- Turns a gearmotor's half turn into 60 mm of travel for a sliding hatch, through a link.
- Datum: the gearmotor's face, on its shaft axis; heights upward, mm.
- Motor shaft: 6 mm, 9.5 long, with a flat 2.5 from its centre. Torque 0.4 N m, peak 0.6.
- The link is 2 mm thick, 12 wide, and runs level from height 10.25. It turns on a shoulder screw with an M3 thread 4.5 long, which stands on a face at height 10.
- At one end of the stroke the link lies straight across the motor's shaft.
- A fixed plate, top at height 3.5, comes within 16 of the shaft axis, and the arm swings over it.
- Angle must not slip: both end positions are dead centres.
- Indoor, dry, a few thousand strokes a year.
- 150 pieces a year.

A 60 mm stroke in half a turn means a throw of 30 mm.

The heights fix the thickness. The top must be at 10 for the link's screw, and the underside must pass over the plate at 3.5. A 6 mm arm fills heights 4 to 10 and clears the plate by 0.5. The motor's shaft ends 0.5 below the top, so the link can pass straight over it.

The load is small: 0.6 N m is 20 N at the pin, which bends the arm with under 2 MPa. So the outline follows the screws. The hub is 18 across, which gives the M3 set screw 6 mm of thread on its way to the shaft's flat. The nose is 12, like the link. Tangents join them.

It is laser-cut from 6061 plate. The bore is then reamed to 6.02, since play there would show as lost angle, and the two M3 holes are tapped. The set screw enters opposite the arm, where a key can reach it.

CAD program (build123d, mm):

```python
"""Hatch crank. The origin is on the shaft's axis at the crank's underside, 4 above the gearmotor's face."""

from math import asin, cos, degrees, radians, sin
from build123d import *

WIDTH = 410
CRANK_R = 30
LINK_W = 12
CRANK_HUB_D, CRANK_H = 18, 6
GEAR_SHAFT_D = 6
CRANK_BORE = GEAR_SHAFT_D + 0.02
DOWN = (Align.CENTER, Align.CENTER, Align.MAX)


def polar(r, angle):
    return (r * cos(radians(angle)), r * sin(radians(angle)))


def shifted(at, points):
    return [(at[0] + x, at[1] + y) for x, y in points]


def holes(points, d, plane=Plane.XY, depth=None):
    """Holes in the piece being built: through, or drilled to depth below the plane."""
    with Locations(plane), Locations(*points):
        if depth is None:
            Cylinder(d / 2, 2 * WIDTH, mode=Mode.SUBTRACT)
        else:
            Cylinder(d / 2, depth, align=DOWN, mode=Mode.SUBTRACT)


def facing(origin, z, x=None):
    return Plane(origin, x_dir=x, z_dir=z)


def lever_blank(hub_d, nose_d, length, t):
    """Two rounds, length apart along x, with their tangents."""
    lean = degrees(asin((hub_d - nose_d) / 2 / length))
    hub, nose = polar(hub_d / 2, 90 - lean), shifted((length, 0), [polar(nose_d / 2, 90 - lean)])[0]
    with BuildPart() as lever:
        with BuildSketch():
            with BuildLine():
                ThreePointArc(hub, (-hub_d / 2, 0), (hub[0], -hub[1]))
                Line((hub[0], -hub[1]), (nose[0], -nose[1]))
                ThreePointArc((nose[0], -nose[1]), (length + nose_d / 2, 0), nose)
                Line(nose, hub)
            make_face()
        extrude(amount=t)
    return lever.part


with BuildPart() as crank:
    add(lever_blank(CRANK_HUB_D, LINK_W, CRANK_R, CRANK_H))
    holes([(0, 0)], CRANK_BORE)
    holes([(CRANK_R, 0)], 3)
    holes([(0, CRANK_H / 2)], 3, facing((-CRANK_HUB_D / 2, 0, 0), (-1, 0, 0), (0, -1, 0)), CRANK_HUB_D / 2)

result = crank.part
```
